- Closes the open side of a small suction impeller, for good, and leads air into its eye.
- Datum: the fan's axis, with z = 0 at the free edges of the blades; the air comes from below.
- Impeller: PBT-GF30, 70 mm across, nine swept blades from 16.4 to 34 mm radius. The middle line of each is an arc through 16.4 mm radius at 0°, 25.5 mm at 21° and 34 mm at 29°, clockwise seen from above. Each edge has a tongue 0.9 mm wide and 0.7 mm deep that points down; it follows this line from 17.8 to 32.4 mm radius, with round ends beyond.
- Fixed throat below: bore radius 17.25 mm, top face at z -2.5 mm. Fixed ribs inside it reach up to z -5 mm.
- Speed: up to 25,000 rpm. The joined pair must be centred well enough to balance.
- As little air as possible may leak back through the gap at the throat.
- Yearly number: 60,000.

At 25,000 rpm the rim moves at 92 m/s. A free ring at that speed carries 1,530 x 92² = 13 MPa, which PBT-GF30 stands. It is also the impeller's material, so the two weld. Three spokes from a central sprue feed the mould, so that the part fills and shrinks evenly about its axis.

The plate is 1.5 mm thick. Nine grooves, 0.65 mm wide, take the 0.9 mm tongues: the extra 0.25 mm melts in ultrasonic welding, and the grooves centre the shroud. They are 0.8 mm deep, which leaves 0.7 mm under them. A small lead-in starts each tongue.

A neck with a bore of 15.4 mm radius reaches down to z -3.7 mm, 1.2 mm into the throat. It runs with about 0.4 mm of clearance, a gap seal that doesn't rub, and stays 1.3 mm above the ribs.

The part in FreeCAD (millimetres):

```python
"""Impeller shroud. The brief's z = 0, the free edges of the blades, is z = 55.5 (BLADE_Z) here; MOUNT_TOP is the throat's top face."""

import FreeCAD as App
import Part
from FreeCAD import Vector
from math import cos, radians, sin

MOUNT_TOP = 53
IMPELLER_R = 35
EYE_R = 15.4
BLADES = 9
SHROUD_Z = 54
BLADE_Z = 55.5
BLADE_TONGUE, SHEAR = (0.9, 0.7), 0.25  # wide and deep, in grooves so much narrower: a shear joint, which centres the shroud and melts in welding


def section(*points):
    """A face in the XZ plane through (x, z) corners."""
    corners = [Vector(x, 0, z) for x, z in points]
    return Part.Face(Part.makePolygon(corners + corners[:1]))


NECK_Z = MOUNT_TOP - 1.2
BLADE_PATH = ((EYE_R + 1, 0), (25.5, 21), (IMPELLER_R - 1, 29))  # radius and angle, swept back
BLADE_POINTS = [Vector(r * cos(radians(a)), -r * sin(radians(a)), 0) for r, a in BLADE_PATH]
TONGUE_Z = BLADE_Z - BLADE_TONGUE[1]


def blade_plan(width, start=0, end=1):
    """A round-ended slot along the blade's arc, between two fractions of its length."""
    path = Part.Arc(*BLADE_POINTS)
    first, last = path.FirstParameter, path.LastParameter
    h = width / 2

    def point(fraction, along, across):
        u = first + (last - first) * fraction
        t = path.tangent(u)[0]
        return path.value(u) + t * along + Vector(-t.y, t.x, 0) * across

    middle = (start + end) / 2
    arcs = [
        Part.Arc(point(start, 0, -h), point(middle, 0, -h), point(end, 0, -h)),
        Part.Arc(point(end, 0, -h), point(end, h, 0), point(end, 0, h)),
        Part.Arc(point(end, 0, h), point(middle, 0, h), point(start, 0, h)),
        Part.Arc(point(start, 0, h), point(start, -h, 0), point(start, 0, -h)),
    ]
    return Part.Face(Part.Wire([arc.toShape() for arc in arcs]))


def tongue_plan(width):
    return blade_plan(width, 0.1, 0.92)


profile = section((EYE_R, NECK_Z), (EYE_R + 1.4, NECK_Z), (EYE_R + 1.5, SHROUD_Z), (IMPELLER_R, SHROUD_Z), (IMPELLER_R, BLADE_Z), (EYE_R + 0.6, BLADE_Z), (EYE_R + 0.05, BLADE_Z - 0.6))
shroud = profile.revolve(Vector(0, 0, 0), Vector(0, 0, 1), 360)

groove = tongue_plan(BLADE_TONGUE[0] - SHEAR).translated(Vector(0, 0, BLADE_Z))
groove = groove.extrude(Vector(0, 0, TONGUE_Z - 0.1 - BLADE_Z))
grooves = [groove.rotated(Vector(0, 0, 0), Vector(0, 0, 1), i * 360 / BLADES) for i in range(BLADES)]
shroud = shroud.cut(grooves).Solids[0]

# lead-in at the grooves' mouths, 0.1 wider than the tongues; the longer edges up there are the shroud's own rims
mouths = [e for e in shroud.Edges if e.BoundBox.ZMin > BLADE_Z - 0.01 and e.Length < IMPELLER_R]
shroud = shroud.makeChamfer((SHEAR + 0.1) / 2, mouths)

result = shroud
Part.show(result)
```
